- Carries an encoder's code disc and joins it to a motor shaft. A fitter must be able to turn it to the zero, and hold it there, with the cap on.
- Datum: the encoder body's front face, z away from the motor.
- Motor shaft: end face at z = −6, with a 9 mm bore 7 mm deep and an M5 thread beyond it. An M5 × 55 cap screw from the rear clamps the two.
- Two bearings, 12 mm bore, z = 1.5 to 11.5, inner-ring shoulder 14.9 mm.
- Glass disc: 12 mm bore, 1 mm thick, front face at z = 15.5, centred optically before it is fixed.
- The body's floor is at z = 12, open to 21 mm there; board and cap have 11 mm holes, begin at z = 19 and end at z = 27.2.
- 3,000 rpm; drag 0.03 N m.
- Room to z = 42.5, the lid's inside, for the shaft and the screw's 5 mm head.
- 1,500 a year.

One screw does the clamping, so the shaft is a tube with a 5.5 mm hole right through. Stainless 303 turns well and does not rust where fitters handle it.

A spigot of 8.97 mm, 6 mm long, centres it in the motor shaft, and the step up to the journal bears on that shaft's end. The journal is 11.97 mm, leaving a bonding film in the bearings. A 14.5 mm collar stops the inner ring without touching the outer one. Spigot and journal are turned in one chucking, so the disc follows the motor.

The disc rests on a 22 mm hub at z = 15.5. Its seat is 11.94 mm, which leaves a little play to centre the track before the glue cures.

Behind it a 10 mm stub passes through board and cap with 0.5 mm of air all round. It ends at z = 33 with a 9 mm hexagon, 5.5 mm long, so the flats begin just outside the cap and take a spanner while the screw is tightened.

CAD program (CadQuery, mm):

```python
"""Encoder shaft."""

import math
import cadquery as cq

FLANGE_T = 16
HOUSING_L = 171
CHAMFER = 0.5  # lead-ins and broken edges
REAR_X = -FLANGE_T - HOUSING_L
CLEAR = {2.5: 2.9, 3: 3.4, 4: 4.5, 5: 5.5, 6: 6.6}
GLUE = 0.03
ENCODER_BEARING = (12, 21, 5, 14.9)
TAIL_X = -197
TAIL_BORE = 9
UNDERCUT = 0.25
POST_TOP = 15.7
COUPLING_T = 0.3
ENCODER_X = REAR_X - POST_TOP - COUPLING_T
ENCODER_LIP = 1.5
ENCODER_COLLAR_D, DISC_HUB_D, DISC_HUB_FROM = 14.5, 22, 13
ENCODER_SPIGOT_L, DISC_SEAT_END, ENCODER_SHAFT_END = 6, 18, 33
STUB_D, STUB_FLATS, STUB_FLATS_L = 10, 9, 5.5  # the shaft stands out of the cap with a hexagon, by which the zero is set
DISC_BORE = 12
DISC_AT = 15.5


def stepped(start, steps):
    """Outline of a stepped shaft from its end at start."""
    points = []
    for d, end, edge in steps:
        points += [(d / 2 - edge, start), (d / 2, start + math.copysign(edge, end - start)), (d / 2, end)]
        start = end
    return points


def groove(root, a, b):
    return cq.Workplane("XY", origin=(0, 0, a)).circle(root / 2 + 2).circle(root / 2).extrude(b - a)


ENCODER_BEARINGS_END = ENCODER_LIP + 2 * ENCODER_BEARING[2]
ENCODER_SHOULDER = ENCODER_X - TAIL_X
ENCODER_SHAFT_START = ENCODER_SHOULDER - ENCODER_SPIGOT_L
ENCODER_JOURNAL = ENCODER_BEARING[0] - GLUE
ENCODER_FRONT_STEPS = [(TAIL_BORE - 0.03, ENCODER_SHOULDER, CHAMFER), (ENCODER_JOURNAL, ENCODER_BEARINGS_END, 0.3), (ENCODER_COLLAR_D, DISC_HUB_FROM, 0.2), (DISC_HUB_D, DISC_AT, 0.3)]
ENCODER_REAR_STEPS = [(STUB_D, DISC_SEAT_END, 0.3), (DISC_BORE - 2 * GLUE, DISC_AT, 0.3)]
ENCODER_GROOVE = (ENCODER_BEARING[0] - 2 * UNDERCUT, ENCODER_BEARINGS_END - 1, ENCODER_BEARINGS_END)

shaft = (
    cq.Workplane("XZ")
    .polyline([(0, ENCODER_SHAFT_START), *stepped(ENCODER_SHAFT_START, ENCODER_FRONT_STEPS), *stepped(ENCODER_SHAFT_END, ENCODER_REAR_STEPS)[::-1], (0, ENCODER_SHAFT_END)])
    .close()
    .revolve(360, (0, 0), (0, 1))
    .cut(groove(*ENCODER_GROOVE))
)
flats = (
    cq.Workplane("XY", origin=(0, 0, ENCODER_SHAFT_END))
    .circle(STUB_D)
    .polygon(6, STUB_FLATS / math.cos(math.pi / 6))
    .extrude(-STUB_FLATS_L)
)
bore = (
    cq.Workplane("XY", origin=(0, 0, ENCODER_SHAFT_START - 1))
    .circle(CLEAR[5] / 2)
    .extrude(ENCODER_SHAFT_END - ENCODER_SHAFT_START + 2)
)

result = shaft.cut(flats).cut(bore)
```
